- Job: a cross bar through a drone's keel. A catapult pushes on its two ends, and the parachute later hangs from its middle.
- Datum: the middle of the bar.
- Catapult hooks: fit a 15.9 mm round bar, with tips at ±88 mm.
- Supports: 3 mm plywood plates at ±68.5 mm with 16 mm holes, and plastic bushes from there in to ±52 mm with a 16.2 mm bore.
- Parachute strap: 20 mm wide, round the middle, and kept there by two spacers with a 16.4 mm bore.
- M3 set screws stand in the bushes at ±59 mm, from below. The bar must not slide out past them, and must come out sideways when they are slackened.
- Launch: 650 N, half on each end. Canopy: 1,000 N at the middle.
- 200 a year, used outdoors.

The canopy load decides the section. With 1,000 N spread over the 20 mm strap and the plates 137 mm apart, the moment is 500 × 68.5 − 500 × 5 = 31,750 N mm. A 15.875 mm tube with a 1.6 mm wall has a section modulus of 233 mm³, so the stress is 136 MPa. That is half the yield of 6061-T6. A 1 mm wall would reach 194 MPa.

Drawn tube is already the right diameter for the hooks. It is sawn, faced to 176 mm and anodised.

A groove 4 mm wide and 0.6 mm deep at each set screw catches the screw's tip, so the bar stays in even if the screw loses its grip. The groove leaves 1.0 mm of wall. It lies close to the plate, where the canopy's moment is small. The launch load at the tips gives 325 × 19.5 = 6,300 N mm there, about 46 MPa. Chamfers of 0.5 mm lead the bar through the strap and the bushes.

CAD program (CadQuery, mm):

```python
"""Anchor tube, drawn upright: Z runs along the bar, which lies across the keel, from 0 at its middle."""

import cadquery as cq

ANCHOR_D = 15.875
ANCHOR_WALL = 1.6
ANCHOR_L = 176
ANCHOR_SCREW_X = 59
ANCHOR_GROOVE = (4, 0.6)  # width and depth: the tip of a set screw stands in each, so that the tube can't slide out
LEAD_IN = 0.5

width, depth = ANCHOR_GROOVE
grooves = (
    cq.Workplane("XZ")
    .pushPoints([(ANCHOR_D / 2, hand * ANCHOR_SCREW_X) for hand in (1, -1)])
    .rect(2 * depth, width)
    .revolve(360, (0, 0, 0), (0, 1, 0))
)

result = (
    cq.Workplane("XY")
    .circle(ANCHOR_D / 2)
    .extrude(ANCHOR_L / 2, both=True)
    .edges("%CIRCLE")
    .chamfer(LEAD_IN)
    .cut(cq.Workplane("XY").circle(ANCHOR_D / 2 - ANCHOR_WALL).extrude(ANCHOR_L, both=True))
    .cut(grooves)
)
```
